This piece turns on a palletizing robot's base and carries both shoulder drives. Datum: turning axis at floor level; x forward, y left, z up, mm.

- Waist reducer: face z300, pilot 372, 16 M12 on 404.
- Cable tube's seal: 110×12, top z410.
- Waist motor: (−123.8,142.5,440), pilot 114.3, 4 M12 on 200; gears 295 and 92.5 below.
- Shoulder reducers: axis x260, z742.5; body 240, flange 295 seated at y±180, 24 M10 on 272. Links swing within y±126.
- Levelling rod's pin: 30, M12, at (−4.9,−195,883.3).
- Stop pin: 44, upward from (275,0,345).
- Buffers 100×36, 2 M6 60 apart, facing from +x: (83,−110,848)41°, (204,110,562)143°, (321,110,922)181°, (419,±66,565)94°.
- Electronics cover, y228, M6 at (x,z): (104,424)(230,419)(358,430)(381,568)(260,562)(102,588).
- Harness clips, z428, M8 at (x,y): (135,26)(135,±94)(208,−106)(300,−63)(300,−33).
- Cable grommet: hole 40 at (235,130,490).
- Calibration pins, along y into the links' lugs: 10, from (260,−190,932.5) and (98.9,228,641.8).
- Peak torque: waist 7,800 N m, shoulders 9,300 N m each.
- 300 yearly.

Three reducers have to stay true to one another under peak torque, so a single ductile-iron casting holds all their seats. At 300 a year a sand pattern pays, and the oil-tight gear housing comes with it instead of being welded from plate.

Two cheeks stand 260 mm apart, which leaves 4 mm beside the links on each side. Each reducer's flange seats inside its cheek, at y ±180. Its screws hold 24 × 38 kN × 0.15 × 0.136 m = 18,600 N m by friction on dry faces, twice the peak. Both shoulder seats are milled with stock and then bored to size on one axis, in one clamping.

Under the left shoulder, an 80 mm deep pocket opens outward for the electronics, with an 18 mm wall behind it. The right pocket opens inward. A 90 mm wide nose below the floor holds the stop pin in a 55 mm deep socket. The two front buffers stand on buttresses, each with a web to its cheek, so that their blow goes into the sides.

The model, in CadQuery:

```python
"""Frame."""

import math
import cadquery as cq


def polar(r, angle, about=(0, 0)):
    return about[0] + r * math.cos(math.radians(angle)), about[1] + r * math.sin(math.radians(angle))


def ring(pcd, count, first=0):
    return [polar(pcd / 2, first + 360 * k / count) for k in range(count)]


def grid(xs, ys):
    return [(x, y) for x in xs for y in ys]


def level(z, at=(0, 0), out=1):
    """A face square to z that looks up (out = 1) or down."""
    return cq.Plane((*at, z), (1, 0, 0), (0, 0, out))


def flank(right, at=(0, 0), out=1):
    """A face square to y, so far toward -y, that looks that way (out = 1) or back; at is x and z."""
    return cq.Plane((at[0], -right, at[1]), (1, 0, 0), (0, -out, 0))


def shifted(face, d):
    """The face moved outward by d."""
    return cq.Plane(face.origin + face.zDir * d, face.xDir, face.zDir)


def oblong(x0, x1, y0, y1, r):
    return [(x0 + r, y0 + r, r), (x1 - r, y0 + r, r), (x1 - r, y1 - r, r), (x0 + r, y1 - r, r)]


PITCH = {3: 0.5, 4: 0.7, 5: 0.8, 6: 1, 8: 1.25, 10: 1.5, 12: 1.75, 16: 2}
DRAFT, STOCK, LEAD_IN = 1.5, 3, 0.8
GLAND = {2: (1.5, 2.7), 3: (2.3, 4)}  # depth and width for an O-ring's cord, which is squeezed by a quarter
CENTRE = [(0, 0)]
SHOULDER = (260, 742.5)
REAR_LEG = polar(300, 152)
RANGE_2, RANGE_3 = (-40, 85), (-20, 120)  # of the lower arm's lean and the upper arm's droop
BRACKET_PIN = (SHOULDER[0] + REAR_LEG[0], SHOULDER[1] + REAR_LEG[1])
LOWER_ROD_Z = 230
ROD_TAPER_BORE = 30
WAIST_MOTOR_PILOT, WAIST_MOTOR_PCD, WAIST_MOTOR_SCREW = 114.3, 200, 12
WAIST_REDUCER_SPIGOT = 372
WAIST_REDUCER_CASE = (404, 16)  # circle, count
SHOULDER_REDUCER_BODY, SHOULDER_REDUCER_FLANGE = 240, 295
SHOULDER_REDUCER_LEVEL = 75  # where the flange begins, from the output face
SHOULDER_REDUCER_CASE = (272, 24)
ROD_BOSS = 35
ROD_PIN_SEAT = 10
STOP_R = 275
STOP_PIN_D = 44
STOP_SOCKET = 55
STOP_GROOVE_Z = -36
NOSE_UNDER, NOSE_HALF = 345, 45
ZERO_PIN = 10  # the calibration pins, which are tools, go into reamed holes
TUBE_SEAL = (110, 12)
FRAME_FACE, DECK_TOP, MOTOR_PAD = 300, 410, 440
GEAR_MODULE = 2.5
GEAR_TEETH = 116
PINION_TEETH = 35
WAIST_MOTOR_ANGLE = 131
WAIST_MOTOR_AT = polar(GEAR_MODULE * (GEAR_TEETH + PINION_TEETH) / 2, WAIST_MOTOR_ANGLE)
CHEEK = [(102, 412, 20), (352, 422, 22), (*SHOULDER, 178)]
CHEEK_IN = 130
CHEEK_OUT = 228
OUTPUT_FACE = 105
BAY = [(122, 442, 14), (340, 446, 14), (362, 556, 12), (*SHOULDER, -192), (120, 572, 12)]  # the pocket under each shoulder
BAY_SCREWS = [(104, 424), (230, 419), (358, 430), (381, 568), (260, 562), (102, 588)]
BAY_HOLE = (235, 490)
CHEEK_WINDOW = [(212, 497, 28), (308, 497, 28)]
FRAME_PLUGS = [(-125, -30), (-85, -25)]  # to fill and to vent the waist's gear
FLOOR_TOP, BRACKET_SCREWS = 428, [(300, -63), (300, -33)]
CLIP_POSTS = [(135, 26, 0), (135, -94, 0), (208, -106, 90), (135, 94, 180)]  # x, y and heading of the harness' clips
FLOOR_SCREWS = [post[:2] for post in CLIP_POSTS] + BRACKET_SCREWS
STOP_BUFFER = (100, 36, 44)
STOP_BUFFER_SCREWS = [(-30, 0), (30, 0)]
OVERRUN = 1
ARM_LUG_R = 196
CRANK_LUG_R = 178
LUG_HALF = 20
LUG_Z = 110
CRANK_LUG = 32
ZERO_R = 190
STRIKE_R, STRIKE_Y, STRIKE_Z = 146, 145, 66  # the middle of the arm's pad, its face, and the buffers to each side


def outline(work, corners, inset=0):
    """Draws the line round circles (x, y, r) taken anticlockwise; a negative r is a hollow."""
    corners = [(x, y, r - inset) for x, y, r in corners]
    if len(corners) == 1:
        x, y, r = corners[0]
        return work.moveTo(x, y).circle(r)
    runs = []
    for a, b in zip(corners, corners[1:] + corners[:1]):
        normal = math.degrees(math.atan2(b[1] - a[1], b[0] - a[0]) - math.acos((a[2] - b[2]) / math.dist(a[:2], b[:2])))
        runs.append((polar(a[2], normal, a), polar(b[2], normal, b)))
    work = work.moveTo(*runs[0][0])
    for (_, end), (onward, _) in zip(runs, runs[1:] + runs[:1]):
        work = work.lineTo(*end).tangentArcPoint(onward, relative=False)
    return work.close()


def slab(corners, z0, z1, edge=0, plane="XY", draft=DRAFT):
    """A cast pad that tapers from its outline at z0 to z1, where its edge is rounded."""
    base = outline(cq.Workplane(plane).workplane(offset=z0), corners)
    if draft:
        inset = abs(z1 - z0) * math.tan(math.radians(draft))
        pad = outline(base.workplane(offset=z1 - z0), corners, inset).loft(ruled=True)
    else:
        pad = base.extrude(z1 - z0)
    if edge:
        far = cq.selectors.DirectionMinMaxSelector(base.plane.zDir * (z1 - z0))
        pad = pad.faces(far).edges().fillet(edge)
    return pad


def turned(outside):
    """A solid of revolution about z within a line of (radius, z)."""
    points = [*outside, (0, outside[-1][1]), (0, outside[0][1])]
    return cq.Workplane("XZ").polyline(points).close().revolve(360, (0, 0, 0), (0, 1, 0)).val()


def disc(d, z0, z1, at=CENTRE, plane="XY"):
    return cq.Workplane(plane).workplane(offset=(z0 + z1) / 2).pushPoints(at).cylinder(abs(z1 - z0), d / 2)


def block(x0, x1, y0, y1, z0, z1):
    middle = ((x0 + x1) / 2, (y0 + y1) / 2, (z0 + z1) / 2)
    return cq.Workplane("XY", origin=middle).box(abs(x1 - x0), abs(y1 - y0), abs(z1 - z0))


def tap_drill(d, depth):
    """Diameter and depth of the hole that a thread is cut in."""
    return round(d - PITCH[d] + 0.01, 1), depth + 2 * PITCH[d]


def holes(face, at, d, depth, kind="drilled", through=False):
    """A pattern of holes that enter a face; kind is drilled, tapped or reamed."""
    wall = [(d / 2, -depth), (d / 2, 0)]
    if kind == "tapped" and not through:
        drill, deep = tap_drill(d, depth)
        wall[:0] = [(drill / 2, -deep), (drill / 2, -depth)]
    hole = turned(wall)
    return [hole.moved(cq.Location(face) * cq.Location((x, y, 0))) for x, y in at]


def seat(face, d, depth=0, fit=False, above=4):
    """A round recess milled into a face; with no depth, a spot face.

    With fit it is finished to size, with a lead-in; above is the metal that may stand over the face.
    """
    r = d / 2
    if fit:
        wall = [(r, -depth), (r, -LEAD_IN), (r + LEAD_IN, 0), (r + LEAD_IN, above)]
    else:
        wall = [(r, -depth), (r, above)]
    return [turned(wall).moved(cq.Location(face))]


def mirrored(points):
    """The same places, as a face that looks the other way sees them."""
    return [(x, -y) for x, y in points]


def case_ring(pcd, count):
    return ring(pcd, count, 180 / count)


def pilot_seats(face, d, depth, cord):
    """The bore for a motor's or a reducer's pilot, with a step at its mouth for the O-ring that keeps the oil in."""
    deep, wide = GLAND[cord]
    return seat(face, d + 2 * wide, deep) + seat(shifted(face, -deep), d, depth - deep, True)


def pin_seats(face, boss, thickness):
    """The boss that a levelling rod's pin is let into and screwed to."""
    return [*seat(face, boss), *seat(face, ROD_TAPER_BORE, ROD_PIN_SEAT, fit=True),
            *holes(shifted(face, -ROD_PIN_SEAT), CENTRE, 12, thickness - ROD_PIN_SEAT, "tapped", True)]


def tooling_holes(face, points, depth):
    """Reamed holes for the fitted screws that locate a casting on the mill, either way up"""
    return holes(face, points, 8, depth, "reamed", True)


def stop_seat(r, angle, way, right, face=LUG_HALF):
    """The seat of the buffer that a link's face meets, turning that way about the shoulder, just past the angle where its range ends."""
    angle += way * OVERRUN
    x, z = polar(face + STOP_BUFFER[2], angle + 90 * way, polar(r, angle, SHOULDER))
    along, out = polar(1, angle), polar(1, angle - 90 * way)
    return cq.Plane((x, -right, z), (along[0], 0, along[1]), (out[0], 0, out[1]))


def casting(skin, room, cuts):
    """A casting less its cores, machined."""
    return cq.Workplane(obj=skin.cut(room).val().cut(*cuts).clean())


CHEEK_STOPS = [stop_seat(ARM_LUG_R, 90 - RANGE_2[0], 1, LUG_Z), *[stop_seat(CRANK_LUG_R, 180 + CRANK_LUG - droop, way, -LUG_Z) for droop, way in zip(RANGE_3, (1, -1))]]
FRONT_STOPS = [stop_seat(STRIKE_R, 90 - RANGE_2[1], -1, way * STRIKE_Z, STRIKE_Y - 1) for way in (1, -1)]
CHEEK_RIM = oblong(190, 330, 440, 540, 12)
CHEEK_PAD = [(358, 870), (358, 934), (338, 934), (330, 954), (226, 954), (172, 896), (190, 870)]


def frame_skin():
    side = dict(plane="XZ", draft=0)  # the cheeks stand in cores
    skin = slab([(0, 0, 237)], FRAME_FACE - STOCK, 353, 4)
    skin = skin.union(slab([(0, 0, 223)], 353, 394, 5))
    skin = skin.union(slab([(0, 0, 180)], 394, DECK_TOP, 5))
    skin = skin.union(slab([(*WAIST_MOTOR_AT, 124), (-128, -8, 70)], 325, MOTOR_PAD + STOCK))
    skin = skin.union(slab(oblong(-44, -5, 170, 222, 6), 353, MOTOR_PAD - 4, 2))  # block beside the motor's pad
    skin = skin.union(slab([(0, 330, 24)], -215, -240, 2, **side))  # boss on the ring
    for y in (1 - CHEEK_OUT, 253):  # flats that it lies on while the cheeks are bored
        skin = skin.cut(block(-250, 250, y, 1.2 * y, 250, 450))
    for way in (1, -1):
        skin = skin.union(slab(CHEEK, way * CHEEK_IN, 214 if way > 0 else -CHEEK_OUT - STOCK, 6 * (way > 0), **side))
        skin = skin.union(slab([(425, 850, 38), (350, 868, 30), (395, 770, 30)], way * 140, way * 180, 5, **side))  # lifting ear
        # stepped pad for the calibration pin
        skin = skin.union(
            cq.Workplane("XZ").workplane(offset=way * 136).polyline(CHEEK_PAD).close()
            .extrude(way * (190 - 136)).edges("|Y").fillet(4)
        )
    skin = skin.union(slab(CHEEK_RIM, -CHEEK_IN, 4 - CHEEK_IN, **side))  # rim round the grommet
    skin = skin.cut(slab([(x, y, r - 8) for x, y, r in CHEEK_RIM], -CHEEK_IN, 4 - CHEEK_IN, **side))
    skin = skin.union(slab([(*SHOULDER, 171)], 200, CHEEK_OUT + STOCK, **side))
    skin = skin.union(slab([(*BRACKET_PIN, 52), (140, 770, 50), (185, 860, 36)], 150, 190, 6, **side))  # levelling bracket
    skin = skin.union(slab([(*BRACKET_PIN, 42)], 180, LOWER_ROD_Z - ROD_BOSS + STOCK, **side))
    skin = skin.union(slab([(104, 409, 14), (356, 413, 10)], -CHEEK_IN - 2, CHEEK_IN + 2, **side))  # floor
    skin = skin.union(slab([(358, 418, 12), (376, 500, 12)], -CHEEK_IN - 2, CHEEK_IN + 2, **side))  # front wall
    skin = skin.union(slab([(180, 352, 10), (340, 354, 12), (358, 404, 10), (180, 404, 10)], -NOSE_HALF, NOSE_HALF, **side))  # nose for the stop pin
    half = STOP_BUFFER[0] / 2
    for stops in (CHEEK_STOPS, FRONT_STOPS):
        for stop in stops:
            across = cq.Plane(stop.origin, stop.xDir, stop.yDir * -1)
            out = math.copysign(1, across.zDir.y * stop.origin.y)
            if stops is CHEEK_STOPS:
                skin = skin.union(slab([(16 - half, -26, 10), (half - 32, -26, 10), (half - 3, -14, 3), (half - 3, -3, 3), (3 - half, -3, 3)], -18 * out, 60 * out, plane=across, draft=0))
            else:  # a buttress on the front wall, and its web to the cheek
                skin = skin.union(slab([(2 - half, -92, 8), (half - 3, -14, 3), (half - 3, -3, 3), (-3 - half, -3, 3)], -21 * out, 21 * out, plane=across, draft=0))
                skin = skin.union(slab([(3 - half, -80, 8), (-18, -5, 3), (-2 - half, -5, 3)], 0, (CHEEK_IN + 2 - STRIKE_Z) * out, plane=across, draft=0))
    return skin.union(disc(36, 405, FLOOR_TOP, FLOOR_SCREWS))


def frame_room():
    side = dict(plane="XZ", draft=0)
    flange = OUTPUT_FACE + SHOULDER_REDUCER_LEVEL
    room = cq.Workplane(obj=turned([(183, FRAME_FACE - STOCK), (183, 326), (190, 330), (190, 362), (157, 380), (157, 394), (50, 394), (50, DECK_TOP), (62, DECK_TOP), (64, MOTOR_PAD + STOCK)]))
    room = room.union(slab([(*WAIST_MOTOR_AT, 100)], 341, 404, 8, draft=0))
    room = room.union(disc(WAIST_MOTOR_PILOT - 2 * STOCK, 400, MOTOR_PAD + STOCK, [WAIST_MOTOR_AT]))
    for way in (1, -1):
        shoulder = turned([(124, CHEEK_IN), (124, flange - 20), (117, flange - 20), (117, flange + STOCK), (145, flange + STOCK), (145, CHEEK_OUT + STOCK)])
        room = room.union(cq.Workplane(obj=shoulder.moved(cq.Location(flank(0, SHOULDER, way)))))
        room = room.union(disc(38, way * 140, way * 180, [(427, 851)], "XZ"))
    room = room.union(slab(BAY, CHEEK_IN, 194, 6, **side))
    room = room.union(slab(CHEEK_WINDOW, 180, 214, **side))
    room = room.union(slab(BAY, -CHEEK_OUT - STOCK, -148, 6, **side))
    return room.union(disc(40, -CHEEK_IN, -160, [BAY_HOLE], "XZ"))


def cheek_seats(way):
    face = flank(way * CHEEK_OUT, SHOULDER, way)
    shoulder = shifted(face, OUTPUT_FACE + SHOULDER_REDUCER_LEVEL - CHEEK_OUT)
    return [*seat(face, SHOULDER_REDUCER_FLANGE + 1, CHEEK_OUT - OUTPUT_FACE - SHOULDER_REDUCER_LEVEL - STOCK),
            *seat(shoulder, SHOULDER_REDUCER_FLANGE + 1), *seat(shoulder, SHOULDER_REDUCER_BODY, 21, True),
            *holes(shoulder, case_ring(*SHOULDER_REDUCER_CASE), 10, 26, "tapped")]


FLOOR_HOLES = holes(level(FLOOR_TOP), FLOOR_SCREWS, 8, 16, "tapped")
DRAINS = tooling_holes(level(430), grid((262, 335), (-75, 75)) + grid((274, 308), (-112, 112)), 36)
PAD_HOLES = [hole for way in (1, -1) for hole in tooling_holes(flank(way * 190, (SHOULDER[0], 935), way), grid((-28, 28), (0,)), 54)]
FRAME_HOLES = [*tooling_holes(flank(NOSE_HALF), [(340, 372), (310, 372)], 2 * NOSE_HALF), *tooling_holes(flank(190), [(26, 826)], 40)]
ZERO_HOLES = [*holes(flank(190, polar(ZERO_R, 90, SHOULDER)), CENTRE, ZERO_PIN, 54, "reamed", True),
              *holes(flank(-CHEEK_OUT, polar(ZERO_R, 180 + CRANK_LUG, SHOULDER), -1), CENTRE, ZERO_PIN, CHEEK_OUT - CHEEK_IN, "reamed", True)]
STOP_FACE, STOP_SET_SCREW = level(NOSE_UNDER, (STOP_R, 0), -1), (STOP_R, NOSE_UNDER - STOP_GROOVE_Z)
STOP_SEAT = seat(STOP_FACE, STOP_PIN_D, STOP_SOCKET, fit=True, above=1)
FRAME_CUTS = [
    *pilot_seats(level(FRAME_FACE, out=-1), WAIST_REDUCER_SPIGOT, 29, 3),
    *holes(level(FRAME_FACE, out=-1), case_ring(*WAIST_REDUCER_CASE), 12, 24, "tapped"),
    *seat(level(DECK_TOP), *TUBE_SEAL, True, 0.5),  # the cable tube's seal goes in from above
    *seat(STOP_FACE, 60), *holes(flank(NOSE_HALF, STOP_SET_SCREW), CENTRE, 6, NOSE_HALF - STOP_PIN_D / 2 + 1, "tapped", True),
    *holes(level(423, (STOP_R, 0)), CENTRE, 12, 24, "tapped", True),  # for a screw that pushes a bent pin out
    *[hole for stop in CHEEK_STOPS + FRONT_STOPS for hole in holes(stop, STOP_BUFFER_SCREWS, 6, 15, "tapped")], *ZERO_HOLES,
    *pilot_seats(level(MOTOR_PAD, WAIST_MOTOR_AT), WAIST_MOTOR_PILOT, 37, 2),
    *holes(level(MOTOR_PAD, WAIST_MOTOR_AT), ring(WAIST_MOTOR_PCD, 4, 45), WAIST_MOTOR_SCREW, 25, "tapped"),
    *holes(level(MOTOR_PAD), FRAME_PLUGS, 10, 46, "tapped", True),
    *cheek_seats(1), *pin_seats(flank(LOWER_ROD_Z - ROD_BOSS, BRACKET_PIN), 90, 45),
    *cheek_seats(-1), *holes(flank(-CHEEK_OUT, out=-1), mirrored(BAY_SCREWS), 6, 15, "tapped")]

frame = casting(frame_skin(), frame_room(), [*FRAME_CUTS, *STOP_SEAT, *FLOOR_HOLES, *DRAINS, *FRAME_HOLES, *PAD_HOLES])
frame = frame.cut(disc(500, FRAME_FACE - 10, FRAME_FACE))
frame = frame.cut(block(-260, 10, -90, 280, MOTOR_PAD, MOTOR_PAD + 10))
for way in (1, -1):
    frame = frame.cut(block(70, 450, way * CHEEK_OUT, way * (CHEEK_OUT + 10), 380, 930))

result = frame
```
